- The pawl of a small one-way drive. A disc turns inside a lever ring; one way this part must skip over the disc's tooth, the other way it must catch and carry the ring along.
- Datum: shaft axis; x along the part, y radially outward.
- Disc: radius 12 mm, 7 mm wide. One tooth, 1.3 mm high, with a radial face at x = 0 and a ramp behind it.
- Seat on the ring: flat, at y = 11.8, from x = 16.5 to 28, 7 mm wide, with an M3 thread at x = 22.1 for a cap screw, whose head is 5.5 mm across.
- Driving torque: 0.64 N·m; 1.15 N·m if the drive stalls.
- It skips once per forward turn, for years, in glass dust and without oil.
- 900 a year.

A flat spring can be pawl and pivot in one, with nothing to oil. I cut it by laser from 0.4 mm hard 301 strip, 27 x 6.3 mm, with one 3.2 mm hole. It stays flat: the seat lies 0.2 mm below the disc's rim, and that gives the preload.

The disc lifts the strip off its seat, so it bends from the edge of the screw's head, and the free length is 19.25 mm. Over the tooth the tip lifts 1.5 mm, but the root sees most when the tooth is still about 2 mm short of the tip. There it lifts the strip 1.35 mm, 17.35 mm from the head: 3 x 190,000 x 0.4 x 1.35 / (2 x 17.35²) = 510 MPa. Hard 301 bears that; its life is to be tested.

Driving, the tip pushes endways with 0.64 / 0.012 = 53 N, or 96 N at a stall. Seated at the tooth's root, the strip buckles only at about 350 N. With a tip free to slide it would be 43 N, so the tooth's face must stay sharp and square.

The part in build123d (millimetres):

```python
"""Leaf. The origin is a corner of its tip, which lies at x = 0.1, y = 11.8 from the shaft axis."""

from build123d import *

CUT = Mode.SUBTRACT
UP = (0, 0, 1)
REAR = (1, 0, 0)
LEFT = (0, 1, 0)


def across(axis, at):
    """The sketch plane square to an axis, on which points are (y, z), (x, z) or (x, y)."""
    return {"x": Plane.YZ.offset(at), "y": Plane.XZ.offset(-at), "z": Plane.XY.offset(at)}[axis]


WAY = {"x": REAR, "y": LEFT, "z": UP}


def slab(x0, x1, y0, y1, z0, z1, mode=Mode.ADD):
    with Locations(((x0 + x1) / 2, (y0 + y1) / 2, (z0 + z1) / 2)):
        return Box(abs(x1 - x0), abs(y1 - y0), abs(z1 - z0), mode=mode)


def rods(axis, centres, d, start, end, mode=Mode.ADD):
    with BuildSketch(across(axis, start)) as sketch:
        with Locations(*centres):
            Circle(d / 2)
    return extrude(sketch.sketch, end - start, dir=WAY[axis], mode=mode)


def holes(axis, centres, d, start, end):
    rods(axis, centres, d, start, end, CUT)


LEAF_T = 0.4

with BuildPart() as leaf:
    slab(0, 27, 0, LEAF_T, 0, 6.3)
    holes("y", [(22, 3)], 3.2, 0, LEAF_T)

result = leaf.part
```
